On a survey boat's stern, this box houses the power electronics. The datum is the middle of its underside; X runs aft, Z up, in mm.

- It stands on four 2 mm spacers in a well 206 wide, on M4 screws at X -92 and 72, Y ±55.
- Two speed controllers, 76 x 34, at X -10, Y ±56, need a cooled seat at Z 11 and M3 screws 88 apart.
- A power board, 160 x 72, centred on X -22 at Z 14, has five M3: 150 x 62 and the middle.
- The lid and its gasket lie at Z 88, on eight M4 at X ±35 and ±106, Y ±85.
- Side walls: a thruster socket each, hole 20.5, at X 90, Z 52, with four M3 on 26 x 26.
- Front wall: cable gland, hole 25.5, at Y -50, Z 44; vent, hole 12.5, at Y 0, Z 60.
- Aft wall: a 22 mm switch with two upright flats 20 apart, at Y -38, Z 46.
- IP67, salt spray, sun. 200 a year.

The controllers need a metal path for their heat, and the many seats at different heights suit a casting. At 200 a year a sand pattern pays, while milling this box from solid would turn most of the block into chips. It is of A356, powder coated.

The body is 234 x 178 x 88 with walls and floor of 3.5. Its walls taper 1.5 degrees, and posts and pads 4 degrees, to leave the sand. Under each controller pad the floor is hollowed, so the pad's middle stays 3.5 thick and shrinks with the rest of the floor.

Lugs on the inside carry the lid's screws. They reach 10 mm inward of each screw, which leaves 6 mm of gasket between its 8 mm spacer and the room. The lugs overhang the room by 10 mm and would lock a plain pattern in the sand, so a core forms the inside, from a core box with loose pieces for the lugs. A lip 3 mm wide round the rim broadens the gasket's seat.

The floor is closed but for four screw holes, on raised seats for sealing washers. The thruster sockets' eight M3 holes run right through the side walls, so thread lock must seal their screws.

The model, in CadQuery:

```python
"""Drive box."""

import math
import cadquery as cq

SIDES = PORT, STARBOARD = -1, 1
CLEARANCE = {2.5: 2.9, 3: 3.4, 4: 4.5, 5: 5.5, 6: 6.6}
VENT_D = 12
FLANGES = {"N": (25.4, 2, 18.3, 3, 15.9, 16), "TNC": (17.5, 2, 12.7, 2.5, 8, 15), "thruster": (34, 2, 26, 3, 20, 19), "power": (42, 4, 32, 3, 28, 12)}
BOX_L, BOX_W, BOX_H, BOX_WALL, BOX_FLOOR, BOX_R, BOX_DRAFT, BOX_LIP, BOX_LIP_H = 234, 178, 88, 3.5, 3.5, 9, 1.5, 3, 7
LID_SCREWS = [(x, y) for x in (-106, -35, 35, 106) for y in (-85, 85)]
LUG_W, LUG_H, LUG_REACH = 20, 15, 10  # 6 of gasket seal each screw's hole from the inside
BOX_SCREWS_X = (-92, 72)
BOX_SCREW_Y = 55
BOX_SEAT_Z = 6
POWER_HOLES = (150, 62)
POWER_X = -22
POWER_Z = 14
POWER_POST_D = 8
ESC_X = -10
ESC_Y = 56
ESC_PITCH = 88
ESC_Z = 11
ESC_PAD, ESC_PAD_HOLLOW = (100, 36), (74, 30)  # the controllers lie on milled pads, in heat paste
MAIN_GLAND_Y, MAIN_GLAND_Z, MAIN_GLAND_D = -50, 44, 25
THRUSTER_SOCKET_X, THRUSTER_SOCKET_Z, THRUSTER_SOCKET_D = 90, 52, FLANGES["thruster"][4]
SWITCH_Y = -38
SWITCH_Z = 46
SWITCH_D = 22
SWITCH_FLATS = 20
BOX_VENT_Z = 60


def tan(degrees):
    return math.tan(math.radians(degrees))


def oblong(length, width, radius, grow=0, z=0):
    """A rounded rectangle at height z, grown all round by grow."""
    outline = cq.Sketch().rect(length + 2 * grow, width + 2 * grow).vertices().fillet(radius + grow)
    return outline.moved(cq.Location((0, 0, z)))


def grid(length, width):
    return [(x * length / 2, y * width / 2) for x in (-1, 1) for y in (-1, 1)]


def ends(span):
    return [-span / 2, span / 2]


def keyed_hole(d, flats):
    """The hole for a round barrel with two flats, which keep it from turning."""
    return cq.Sketch().circle((d + 0.5) / 2).rect(flats + 0.3, 2 * d, mode="i").vertices().fillet(3)


def box_wall(outward, along, z):
    """A seat on a wall of the drive box, in the box's own frame."""
    out = cq.Vector(*outward, 0)
    across = cq.Vector(abs(out.y), abs(out.x), 0)
    reach = (BOX_L if out.x else BOX_W) / 2 - (BOX_H - z) * tan(BOX_DRAFT)
    origin = out * reach + across * along + cq.Vector(0, 0, z)
    return cq.Plane(origin, across, out - cq.Vector(0, 0, tan(BOX_DRAFT)))


BOX_SOCKET_SEATS = [box_wall((0, side), THRUSTER_SOCKET_X, THRUSTER_SOCKET_Z) for side in SIDES]
BOX_SWITCH_SEAT, BOX_VENT_SEAT, BOX_GLAND_SEAT = box_wall((1, 0), SWITCH_Y, SWITCH_Z), box_wall((-1, 0), 0, BOX_VENT_Z), box_wall((-1, 0), MAIN_GLAND_Y, MAIN_GLAND_Z)
BOX_HOLES = [*((place, THRUSTER_SOCKET_D + 0.5) for place in BOX_SOCKET_SEATS), (BOX_VENT_SEAT, VENT_D + 0.5), (BOX_GLAND_SEAT, MAIN_GLAND_D + 0.5)]

POWER_SCREWS = [*grid(*POWER_HOLES), (0, 0)]
BOX_SCREWS = [(x, side * BOX_SCREW_Y) for x in BOX_SCREWS_X for side in SIDES]
POWER_POSTS = [(POWER_X + x, y) for x, y in POWER_SCREWS]
ESC_SCREWS = [(ESC_X + x, side * ESC_Y) for x in ends(ESC_PITCH) for side in SIDES]
BOX_POSTS = [(BOX_SCREWS, 14, BOX_SEAT_Z), (POWER_POSTS, POWER_POST_D, POWER_Z)]  # places, diameter, height
BOX_SOCKET_TAP = (7, 9)


def box_outline(z, grow=0):
    return oblong(BOX_L, BOX_W, BOX_R, grow - (BOX_H - z) * tan(BOX_DRAFT), z)


def drive_box_body():
    body = cq.Workplane("XY").placeSketch(box_outline(0), box_outline(BOX_H)).loft()
    lip = (
        cq.Workplane("XY", origin=(0, 0, BOX_H - BOX_LIP_H))
        .placeSketch(oblong(BOX_L, BOX_W, BOX_R, BOX_LIP))
        .extrude(BOX_LIP_H)
    )
    body = body.union(lip)
    depth = ESC_Z - BOX_FLOOR
    hollow = (
        cq.Workplane("XY")
        .placeSketch(oblong(*ESC_PAD_HOLLOW, 6), oblong(*ESC_PAD_HOLLOW, 6, -depth * tan(10), depth))
        .loft()
    )
    for side in SIDES:
        body = body.cut(hollow.translate((ESC_X, side * ESC_Y, 0)))
    return body


def drive_box_room():
    room = (
        cq.Workplane("XY")
        .placeSketch(box_outline(BOX_FLOOR, -BOX_WALL), box_outline(BOX_H, -BOX_WALL))
        .loft()
        .faces("<Z")
        .edges()
        .fillet(3)
    )

    # lugs that carry the lid's screws
    outline = (
        cq.Sketch()
        .push([((15 - LUG_REACH) / 2, 0)])
        .rect(15 + LUG_REACH, LUG_W)
        .reset()
        .vertices("<X")
        .fillet(8)
    )
    lug = (
        cq.Workplane("XY")
        .placeSketch(
            outline.moved(cq.Location((10, 0, BOX_H - LUG_H - 10))),
            outline.moved(cq.Location((0, 0, BOX_H - LUG_H))),
            outline.moved(cq.Location((0, 0, BOX_H))),
        )
        .loft(ruled=True)
    )
    for x, y in LID_SCREWS:
        room = room.cut(lug.rotate((0, 0, 0), (0, 0, 1), math.copysign(90, y)).translate((x, y, 0)))

    pad = (
        cq.Workplane("XY")
        .placeSketch(
            oblong(*ESC_PAD, 4, (ESC_Z - BOX_FLOOR) * tan(4), BOX_FLOOR),
            oblong(*ESC_PAD, 4, 0, ESC_Z),
        )
        .loft()
    )
    for side in SIDES:
        room = room.cut(pad.translate((ESC_X, side * ESC_Y, 0)))

    for places, d, height in BOX_POSTS:
        rise = height - BOX_FLOOR
        for x, y in places:
            room = room.cut(cq.Solid.makeCone(d / 2 + rise * tan(4), d / 2, rise, cq.Vector(x, y, BOX_FLOOR)))
    return room


def level(z):
    return cq.Workplane("XY", origin=(0, 0, z))


box = drive_box_body().cut(drive_box_room())
box = box.copyWorkplane(level(BOX_H)).pushPoints(LID_SCREWS).cboreHole(3.3, 4, 10, 12.5)
for screws, z in ((POWER_POSTS, POWER_Z), (ESC_SCREWS, ESC_Z)):
    box = box.copyWorkplane(level(z)).pushPoints(screws).cboreHole(2.5, 3, 6.5, 8)
box = box.copyWorkplane(level(BOX_SEAT_Z)).pushPoints(BOX_SCREWS).hole(CLEARANCE[4], BOX_SEAT_Z)
for place, d in BOX_HOLES:
    box = box.cut(cq.Workplane(place).circle(d / 2).extrude(BOX_WALL + 1, both=True))
for place in BOX_SOCKET_SEATS:
    pitch = FLANGES["thruster"][2]
    box = box.copyWorkplane(cq.Workplane(place)).pushPoints(grid(pitch, pitch)).cboreHole(2.5, 3, *BOX_SOCKET_TAP)
box = box.cut(
    cq.Workplane(BOX_SWITCH_SEAT)
    .placeSketch(keyed_hole(SWITCH_D, SWITCH_FLATS))
    .extrude(BOX_WALL + 1, both=True)
)

result = box
```
